Holds the left video antenna of a quadcopter, leaning 45 degrees outward.
- It sits on an existing standoff, 3.5 mm in diameter and 11.5 mm long, between the guard below and the deck above. The standoff alone must set that gap. Datum: standoff axis at the guard's upper face.
- The deck's rail passes over the standoff, 2 mm thick, from 1.3 mm inboard of the axis to 1.9 mm outboard. A 2 mm wide tie runs inboard from it on the centre line.
- The antenna is 50 mm long and weighs 2.1 g, on a soft 3.2 mm stem. Its thin lead ends in a plug that needs a 2.4 mm square passage.
- Antenna tip: at most 50 mm outboard and 50 mm up.
- Propellers of 45 mm turn about axes 29 mm fore and aft, with their blades up to 1.5 mm above the guard.
- It must not swing round in flight, and must come off without tools once the deck is lifted.
- 200 a year.

A slit sleeve springs on to the standoff: 3.4 mm bore on 3.5 mm. The antenna's weight asks for only 0.02 N x 27 mm, well under 1 N mm. Crashes ask for more, so an outer lip and two inner prongs also straddle the deck's rail, with the tie between the prongs. The sleeve is 0.3 mm shorter than the standoff and so never spaces the plates.

The socket leans 45 degrees beside the sleeve, above the propeller, and a web carries it down to the guard. Four ribs bite 0.3 mm into the soft stem. A square passage behind them lets the plug through.

A slanted socket with inner ribs and a square end would need several slides in a mould. At 200 a year I print it in PA12, which is springy enough for the slit. The bore is drilled afterwards, because the grip hangs on a tenth of a millimetre.

CAD program (CadQuery, mm):

```python
"""Antenna holder left. A slit sleeve grips the standoff with 25 N mm, against the antenna's 0.6. Its lip and two prongs straddle the rail, and clock it."""

import cadquery as cq

MOTOR_XY = 29  # rotor axes from both centre lines
PLATE_T = 2
POST_L = 11.5
RAIL_IN, RAIL_OUT = 27.7, 30.9
PRINT_PLAY = 0.3
ANTENNA_X, ANTENNA_LEAN = -4.9, 45
MOUTH_Y, MOUTH_Z = -7, 9.8  # the socket's mouth from the foot of the standoff
SOCKET_D, SOCKET_L, SOCKET_DEPTH = 5.8, 9, 7
RIBS, RIB_D, RIB_BITE, RIB_FROM = 4, 1.2, 0.3, 1.5  # they bite into the stem's soft sheath
PLUG_WAY = 2.4  # square, for the lead's standard U.FL plug
SLEEVE_W, SLEEVE_OUT, LIP_W, LIP_OUT = 6.2, 2.3, 3.9, 3.3
SLEEVE_IN, PRONG_W = 4.1, 1.7
SLEEVE_BORE, SLEEVE_SLIT, SLEEVE_LEAD = 3.4, 0.8, 0.4  # drilled after printing; slit, so that it springs on to the standoff
STEM_D = 3.2

SOCKET_MOUTH = cq.Plane(cq.Location((ANTENNA_X, MOUTH_Y, MOUTH_Z), (ANTENNA_LEAN, 0, 0)))

rail_out, rail_in = MOTOR_XY - RAIL_OUT - PRINT_PLAY / 2, MOTOR_XY - RAIL_IN + PRINT_PLAY / 2
height = POST_L - PRINT_PLAY  # the standoff alone spaces the plates

sleeve = (
    cq.Workplane(origin=(0, (SLEEVE_IN - SLEEVE_OUT) / 2, 0))
    .rect(SLEEVE_W, SLEEVE_IN + SLEEVE_OUT)
    .extrude(height)
    .edges("|Z")
    .fillet(0.6)
)
lip = (
    cq.Workplane(origin=(0, -LIP_OUT, 0))
    .box(LIP_W, LIP_OUT + rail_out, height + PLATE_T + PRINT_PLAY, centered=(True, False, False))
    .edges("|Z and <Y")
    .fillet(1)
)
prongs = (
    cq.Workplane(origin=(0, (rail_in + SLEEVE_IN) / 2, height))
    .pushPoints([(side * (SLEEVE_W - PRONG_W) / 2, 0) for side in (-1, 1)])
    .rect(PRONG_W, SLEEVE_IN - rail_in)
    .extrude(PLATE_T + PRINT_PLAY)
    .edges("|Z")
    .fillet(0.6)
)

socket = cq.Workplane(SOCKET_MOUTH).circle(SOCKET_D / 2).extrude(-SOCKET_L)
web = (  # web from the socket down to the guard
    cq.Workplane("YZ", origin=(ANTENNA_X, 0, 0))
    .polyline([(MOUTH_Y - 0.5, MOUTH_Z - 2.2), (-2.2, 1.6), (-2.2, 0), (0, 0), (0, MOUTH_Z - 1), (MOUTH_Y + 2.6, MOUTH_Z + 1)])
    .close()
    .extrude(-ANTENNA_X - LIP_W / 2 + 0.3)
)
stem_way = cq.Workplane(SOCKET_MOUTH).circle((STEM_D + PRINT_PLAY) / 2).extrude(-SOCKET_DEPTH)

rib = (
    cq.Workplane("XZ")
    .polyline([(0, RIB_FROM - SOCKET_DEPTH), (RIB_D / 2, RIB_FROM - SOCKET_DEPTH), (RIB_D / 2, 0), (0.1, RIB_FROM - 0.3), (0, RIB_FROM - 0.3)])
    .close()
    .revolve(360, (0, 0, 0), (0, 1, 0))
    .val()
)
ribs = (
    cq.Workplane(SOCKET_MOUTH)
    .workplane(offset=-RIB_FROM)
    .polarArray(STEM_D / 2 - RIB_BITE + RIB_D / 2, 0, 360, RIBS)
    .eachpoint(lambda loc: rib.moved(loc), useLocalCoordinates=True)
)
plug_way = (
    cq.Workplane(SOCKET_MOUTH)
    .workplane(offset=-SOCKET_DEPTH)
    .rect(PLUG_WAY, PLUG_WAY)
    .extrude(-(SOCKET_L + 3 - SOCKET_DEPTH))
)

bore = (
    cq.Workplane("XZ")
    .polyline([(0, 0), (SLEEVE_BORE / 2 + SLEEVE_LEAD, 0), (SLEEVE_BORE / 2, SLEEVE_LEAD), (SLEEVE_BORE / 2, height), (0, height)])
    .close()
    .revolve(360, (0, 0, 0), (0, 1, 0))
)
slit = cq.Workplane().box(SLEEVE_SLIT, SLEEVE_IN, height, centered=(True, False, False))

holder = (
    sleeve.union(lip)
    .union(prongs)
    .union(socket)
    .union(web)
    .cut(stem_way)
    .union(ribs)
    .cut(plug_way)
    .cut(bore)
    .cut(slit)
)

result = holder
```
